Eight loose rollers on the rim of a small floor wheel need something to turn on, for 90 wheels a year, indoors. Each roller is 6 mm long with a 1.6 mm bore, and their middles lie every 45 degrees on a circle of 14.9 mm radius about the wheel's axis. Two discs hold it between the rollers but leave it free over 7.2 mm at each one, lead-ins included, and a 1 mm land in the discs, 22.5 degrees from a roller, must keep it from turning; a single roller may carry 3 N.

Eight separate pins would mean 720 small parts a year. One open ring of wire carries all eight rollers and needs only bending.

The wire must pass a straight bore while curved: over 6 mm its arc rises 3² / (2 × 14.9) = 0.3 mm. With 0.8 mm wire that takes 1.1 mm of the 1.6 mm bore, so the rollers stay free. Under 3 N in the middle of the 7.2 mm gap, the stress is 3 × 7.2 / 4 / 0.05 = 108 MPa.

Threading asks more. Springing the ends 6 mm further apart bends the far side to about 440 MPa, which would set soft wire for good; hence stainless spring steel 301. The ends stand 6 degrees apart, a gap of 1.6 mm that fits over the 1 mm land with about 0.3 mm to spare at each end.

CAD program (CadQuery, mm):

```python
"""Roller hoop. Its ends lie midway between two rollers; they are sprung apart to thread the rollers on."""

import cadquery as cq

WHEEL_R = 18
ROLLERS = 8
ROLLER_D = 6.2
HOOP_WIRE = 0.8
HOOP_GAP = 6
ROLLER_CIRCLE = WHEEL_R - ROLLER_D / 2
d = HOOP_WIRE
gap = HOOP_GAP
gap_at = 180 / ROLLERS

result = (
    cq.Workplane("XZ")
    .moveTo(ROLLER_CIRCLE, 0)
    .circle(d / 2)
    .revolve(360 - gap, (0, 0, 0), (0, 1, 0))
    .rotate((0, 0, 0), (0, 0, 1), gap_at + gap / 2)
)
```
